Design the lid over the electronics of a palm-sized toy quadcopter. Datum: body centre, table at z = 0, mm.

- It closes a cross-shaped body whose wall ends at z 17. Arm ends have radius 4 about (±22.5, ±22.5); the sides lie 15.2 from the centre in x and 16.6 in y.
- A 6 mm motor in each arm, top at z 21.5, must not jump out in a crash. Propeller hubs begin at z 23.2.
- The board's top is z 17. Pegs of 1.2 pass it at (±12.6, ±14), up to z 19.2.
- A charging socket under the board at (12, -3.2) pushes up with 35 N. Charging heat: 0.6 W.
- Frame pilot holes of 1.1: radius 23 on the diagonals, and (12.4, 3.5).
- A 3 mm lamp at the centre: flange top z 20.5, tip z 24.7.
- A wall notch 5.3 wide at (-15.2, 4.3) must be closed above a 1.8 button at z 14.55.
- Two 0.6 leads enter at each x side, y = 0.
- 200,000 a year.

Two loads shape this lid: motors trying to leave upward and a plug pushing the board up. It is moulded in polypropylene with 0.8 mm walls and draws straight from its seam at z 17.

A cap over each motor stops 0.1 mm above the can, with a 4 mm hole for the shaft. Its top at z 22.4 leaves 0.8 mm under the hub. A rib 1 mm wide stands on the board right above the socket, between its soldered pins. The screw at (12.4, 3.5) is 6.7 mm away and takes the push into the frame. Posts round the pegs hold the board's corners down.

The five screw heads sink into 3.1 mm wells, out of the blades' way. The flat top at z 20.4 would foul the lamp's flange, so a low dome rises to z 23 there. A tongue closes the notch to 0.25 mm above the button. Low slots at front and back let heat out, and a notch at each side admits the leads.

The model, in CadQuery:

```python
"""Board cover."""

import math
import cadquery as cq

WALL = 0.8  # of frame and cover
DRAFT = 1
PLAY, PORT_PLAY = 0.1, 0.25  # between mouldings, and round what hangs from the board
MOTOR_XY = 22.5
MOTOR_R = MOTOR_XY * math.sqrt(2)
MOTOR_D = 6
MOTOR_L = 15
MOTOR_SEAT = 6.5
MOTOR_TOP = MOTOR_SEAT + MOTOR_L
ROTORS = ((45, 124, -1), (135, 12, 1), (225, 60, -1), (315, 75, 1))  # bearing of the motor, bearing of its blades, hand (1: anticlockwise)
BODY_SEAM = 17
ARM_END_R = 4
WAIST_X, WAIST_Y = 15.2, 16.6
SCREW_R, SOCKET_SCREW_AT = 23, (12.4, 3.5)
SCREW_HOLE = 1.7
WELL_D = 3.1
SCREW_Z = BODY_SEAM + WALL
LED_D = 3
COVER_TOP, COVER_ROUND = 20.4, 1.4
COVER_DOME_R, COVER_DOME_TOP = 13.5, 23
CAP_R, CAP_TOP, CAP_HOLE = MOTOR_D / 2 + PLAY + WALL, MOTOR_TOP + PLAY + WALL, 4  # each cap keeps its motor in and steadies it
SIDE_VENT_W, SIDE_VENT_H = 14, 0.7
LEAD_NOTCH_W, LEAD_NOTCH_H = 2.2, 0.9
CAP_Z = 18.2  # where a cap rises out of its arm
WEB_T, SOCKET_RIB = 0.7, 1
BOARD_T = 0.8
BOARD_TOP = BODY_SEAM
BOARD_Z = BOARD_TOP - BOARD_T
PEG_X = 12.6
PEG_Y = 14
PEG_HOLE = 1.3
USB_AT = (12, -3.2)
USB_T = 2.5
SWITCH_AT, SWITCH, SWITCH_PLAY = (-12.2, 4.3), (3.4, 4.5, 3.3), 0.4
BUTTON_D = 1.8
BUTTON_Z = BOARD_Z - SWITCH[2] / 2

QUARTERS = ((1, 1), (-1, 1), (-1, -1), (1, -1))
PEG_PLACES = [(sx * PEG_X, sy * PEG_Y) for sx, sy in QUARTERS]


def polar(radius, bearing, side=0.0):
    """The point at a radius along a bearing, moved so far to its left."""
    c, s = math.cos(math.radians(bearing)), math.sin(math.radians(bearing))
    return radius * c - side * s, radius * s + side * c


def lean(height, angle=DRAFT):
    return height * math.tan(math.radians(angle))


def cones(places, z, bottom_r, top_r, height):
    """Upright cones that stand at the places, at the height z."""
    return cq.Workplane().newObject(
        [cq.Solid.makeCone(bottom_r, top_r, height, cq.Vector(x, y, z)) for x, y in places]
    )


def motor_places():
    return [polar(MOTOR_R, bearing) for bearing, _, _ in ROTORS]


def screw_places():
    return [*(polar(SCREW_R, bearing) for bearing, _, _ in ROTORS), SOCKET_SCREW_AT]


def star(z, inset=0.0):
    """Plan of the central body: four arms with round ends, and a hollow arc from each to the next."""
    motor, sides = cq.Vector(MOTOR_XY, MOTOR_XY, 0), []
    for waist in (WAIST_X, WAIST_Y):
        reach = MOTOR_XY - waist
        hollow = (reach**2 + MOTOR_XY**2 - ARM_END_R**2) / (2 * (reach + ARM_END_R))
        toward = (cq.Vector(waist + hollow, 0, 0) - motor).normalized()
        sides.append((waist, motor + toward * (ARM_END_R - inset)))
    first = sides[0][1]
    plan = cq.Workplane(origin=(0, 0, z)).moveTo(first.x, -first.y)
    for k, bearing in enumerate(range(0, 360, 90)):
        (waist, touch), (_, following) = sides[k % 2], sides[1 - k % 2]
        plan = plan.threePointArc(polar(waist - inset, bearing), polar(touch.x, bearing, touch.y))
        plan = plan.threePointArc(
            polar(MOTOR_R + ARM_END_R - inset, bearing + 45),
            polar(following.x, bearing + 90, -following.y),
        )
    return plan.close().val()


def drafted(inset, wide, narrow, angle=DRAFT):
    """A prism that has the star's plan at the height wide, and leans in by the draft toward the height narrow."""
    plans = [star(wide, inset), star(narrow, inset + lean(abs(narrow - wide), angle))]
    return cq.Workplane(obj=cq.Solid.makeLoft(plans, True))


def cover_body(inset=0.0):
    """The cover's outside: the star, a low dome and a cap over each motor; with an inset, its room."""
    top = COVER_TOP - inset
    body = drafted(inset, BODY_SEAM, top).faces(">Z").edges().fillet(COVER_ROUND - inset)

    dome_r, dome_top = COVER_DOME_R - inset / 4, COVER_DOME_TOP - inset
    rise = dome_top - top
    sphere_r = (dome_r**2 + rise**2) / (2 * rise)
    half = math.asin(dome_r / sphere_r) / 2
    dome = (
        cq.Workplane("XZ")
        .moveTo(0, dome_top)
        .threePointArc(
            (sphere_r * math.sin(half), dome_top - sphere_r * (1 - math.cos(half))),
            (dome_r, top),
        )
        .lineTo(0, top)
        .close()
        .revolve(360, (0, 0, 0), (0, 1, 0))
    )

    height = CAP_TOP - inset - CAP_Z
    caps = cones(motor_places(), CAP_Z, CAP_R + lean(height) - inset, CAP_R - inset, height)
    body = body.union(dome).union(caps)
    if not inset:
        body = body.edges("%CIRCLE").filter(lambda e: abs(e.Center().z - CAP_TOP) < 0.01).fillet(0.7)
    return body


def cover_notches():
    """Vents at front and back, and ways for the sensor leads."""
    seam = cq.Workplane(origin=(0, 0, BODY_SEAM))
    vents = seam.pushPoints([(0, WAIST_Y), (0, -WAIST_Y)]).rect(SIDE_VENT_W, 3).extrude(SIDE_VENT_H)
    leads = (
        cq.Workplane(origin=(0, 0, BODY_SEAM))
        .pushPoints([(WAIST_X, 0), (-WAIST_X, 0)])
        .rect(3, LEAD_NOTCH_W)
        .extrude(LEAD_NOTCH_H)
    )
    return vents.union(leads)


def screw_wells():
    """The heads lie sunk in the cover, clear of the blades."""
    depth = COVER_DOME_TOP - SCREW_Z
    return (
        cq.Workplane(origin=(0, 0, SCREW_Z - WALL))
        .pushPoints(screw_places())
        .circle(SCREW_HOLE / 2)
        .extrude(WALL)
        .union(cones(screw_places(), SCREW_Z, WELL_D / 2, WELL_D / 2 + lean(depth), depth))
    )


def cover_posts():
    """What stands on the board and the frame's bosses: screw wells, posts round the pegs, and a rib over the charging socket."""
    height = COVER_DOME_TOP - BOARD_TOP
    well_r, peg_r, screw = WELL_D / 2 + WEB_T, PEG_HOLE / 2 + WALL, polar(SCREW_R, 45)
    posts = (
        cq.Workplane(origin=(0, 0, BOARD_TOP))
        .moveTo(USB_AT[0] - USB_T / 2, USB_AT[1])
        .rect(2 * USB_T, SOCKET_RIB, centered=(False, True))
        .moveTo(*SOCKET_SCREW_AT)
        .rect(2 * well_r, WELL_D, centered=(False, True))
        .extrude(height)
        .union(cones(screw_places(), BOARD_TOP, well_r, well_r + lean(height), height))
        .union(cones(PEG_PLACES, BOARD_TOP, peg_r, peg_r + lean(height), height))
    )
    dx, dy = screw[0] - PEG_X, screw[1] - PEG_Y
    for sx, sy in QUARTERS:
        web = (
            cq.Workplane(origin=(sx * (PEG_X + dx / 2), sy * (PEG_Y + dy / 2), BOARD_TOP))
            .slot2D(math.hypot(dx, dy) + WEB_T, WEB_T, math.degrees(math.atan2(sy * dy, sx * dx)))
            .extrude(height)
        )
        posts = posts.union(web)
    return posts.intersect(cover_body(WALL / 2))


def switch_tongue():
    """The tongue that closes the switch's notch above the button"""
    low = BUTTON_Z + BUTTON_D / 2 + PORT_PLAY
    width = SWITCH[1] + 2 * (SWITCH_PLAY - PLAY)
    notch = (
        cq.Workplane(origin=(-WAIST_X, SWITCH_AT[1], BODY_SEAM))
        .rect(4, width)
        .extrude(low - BODY_SEAM, taper=DRAFT)
    )
    return (
        drafted(0, BODY_SEAM, low)
        .cut(drafted(WALL, BODY_SEAM, low, -DRAFT))
        .intersect(notch)
    )


def make_board_cover():
    ceiling = COVER_TOP - WALL
    cover = (
        cover_body()
        .cut(cover_body(WALL))
        .union(cover_posts())
        .cut(screw_wells())
        .cut(cones(PEG_PLACES, BOARD_TOP, PEG_HOLE / 2 + 0.05, PEG_HOLE / 2 - 0.05, ceiling - BOARD_TOP))
        .union(switch_tongue())
        .cut(cover_notches())
    )
    # Openings for the shafts and the lamp
    shafts = (
        cq.Workplane(origin=(0, 0, COVER_TOP))
        .pushPoints(motor_places())
        .circle(CAP_HOLE / 2)
        .extrude(4)
    )
    lamp = cq.Workplane(origin=(0, 0, COVER_TOP)).circle(LED_D / 2 + PORT_PLAY).extrude(4)
    return cover.cut(shafts).cut(lamp)


result = make_board_cover()
```
